When a jaw of the gripper swings open, its two side arms each land on a rubber buffer. Design the piece that holds one buffer. Datum: the jaw's shaft axis, x outward, z up, in the side arm's middle plane.

The gripper's end plate has its top at z = 39 and is cut away beyond x = 74 over a width of 70 mm. It ends 12 mm short of the side arm's middle plane, so only one side of the piece can lie on it. Two M6 threads in it, at x = ±24, lie 23 mm to one side of the plane; at the jaw's other end they lie on the opposite side. The buffer is 40 mm in diameter with a 10 mm long M8 stud. Its foot belongs at x = 114.6, z = 19, its axis pointing down and back toward the shaft at 30° from vertical. The side arm strikes it with an outer corner rounded to 20 mm, whose centre stands at x = 76.6, z = −4.8 when the jaw is open. The cylinder presses with 280 N; allow 1 kN for the impact. 480 a year.

A strip that lies on the end plate and bends down by 30° turns the buffer's face toward the landing arm's corner. Mild steel, 10 mm thick, is laser-cut and bent once, with a 16 mm inside radius that starts where the end plate is cut away.

The thickness gives the buffer's 10 mm stud its full length of M8 thread. The landing arm pushes the strip up, away from the end plate, so it bends most at the outer screw holes, 76 mm from the buffer's axis. At 1 kN that is 76,000 / (52.8 × 10² / 6) = 86 MPa.

The screws lie 23 mm to the left or right, depending on the jaw's end. Two rows of 6.6 mm holes, at ±23 mm, let one piece serve both ends, so all 480 are alike. That sets the 66 mm width, with 10 mm from each row to the edge. The bent leg is 62 mm long and ends 37 mm past the buffer's axis. To cover the foot, 45 mm would do, but so short a leg would slip into the bending die, which is about 100 mm wide for this radius.

At the place that the brief gives, the buffer would sit too far out. The arm's corner would stand 21 mm from the buffer's axis, so it would catch only the rim, 20 mm from that axis. The M8 hole therefore departs from the brief and lies 15 mm nearer the bend, which puts the foot at x = 101.7, z = 26.5. There the corner lands 6 mm from the axis, the foot still lies on the flat of the leg, and the buffer clears the end plate by 5 mm.

The model, in CadQuery:

```python
"""Buffer arm. It has two rows of holes, so that it suits either end of a jaw."""

import math

import cadquery as cq

CLEAR = {3: 3.4, 4: 4.5, 5: 5.5, 6: 6.6, 8: 9, 10: 11, 12: 13.5, 16: 17.5}
JAW_PILLOW = (25, 29, 112, 20, 90, 10, 57, 30, (10, 10), 5)
END_T = 10
END_TOP = JAW_PILLOW[1] + END_T
STOP_ARM_W, STOP_ARM_T, STOP_ARM_FROM, STOP_ARM_BEND, STOP_ARM_L, STOP_ARM_ANGLE = 66, 10, -42, 80, 62, 30
STOP_ARM_HOLES = [(x, y) for x in (-24, 24) for y in (-23, 23)]
BEND_R = 16  # inside radius

angle = math.radians(STOP_ARM_ANGLE)
STOP_ARM_KNEE = cq.Plane(
    origin=(STOP_ARM_BEND, 0, END_TOP),
    xDir=(math.cos(angle), 0, -math.sin(angle)),
    normal=(math.sin(angle), 0, math.cos(angle)),
)
STOP_ARM_BUFFER = (STOP_ARM_L - 37, 0)  # so near the bend that the landing arm's corner meets the buffer's face, not its rim

tip = STOP_ARM_KNEE.toWorldCoords((STOP_ARM_L, 0, 0))
tip_top = STOP_ARM_KNEE.toWorldCoords((STOP_ARM_L, 0, STOP_ARM_T))
top = END_TOP + STOP_ARM_T
bend_top = STOP_ARM_BEND + STOP_ARM_T * math.tan(angle / 2)

arm = (
    cq.Workplane("XZ")
    .polyline([
        (STOP_ARM_FROM, END_TOP),
        (STOP_ARM_BEND, END_TOP),
        (tip.x, tip.z),
        (tip_top.x, tip_top.z),
        (bend_top, top),
        (STOP_ARM_FROM, top),
    ])
    .close()
    .extrude(STOP_ARM_W / 2, both=True)
)

# the bend
arm = arm.edges("|Y").edges(cq.selectors.NearestToPointSelector((STOP_ARM_BEND, 0, END_TOP))).fillet(BEND_R)
arm = arm.edges("|Y").edges(cq.selectors.NearestToPointSelector((bend_top, 0, top))).fillet(BEND_R + STOP_ARM_T)

# holes for the screws and the buffer
screws = (
    cq.Workplane("XY", origin=(0, 0, END_TOP))
    .pushPoints(STOP_ARM_HOLES)
    .circle(CLEAR[6] / 2)
    .extrude(STOP_ARM_T)
)
buffer = cq.Workplane(STOP_ARM_KNEE).center(*STOP_ARM_BUFFER).circle(8 / 2).extrude(STOP_ARM_T)

result = arm.cut(screws).cut(buffer)
```
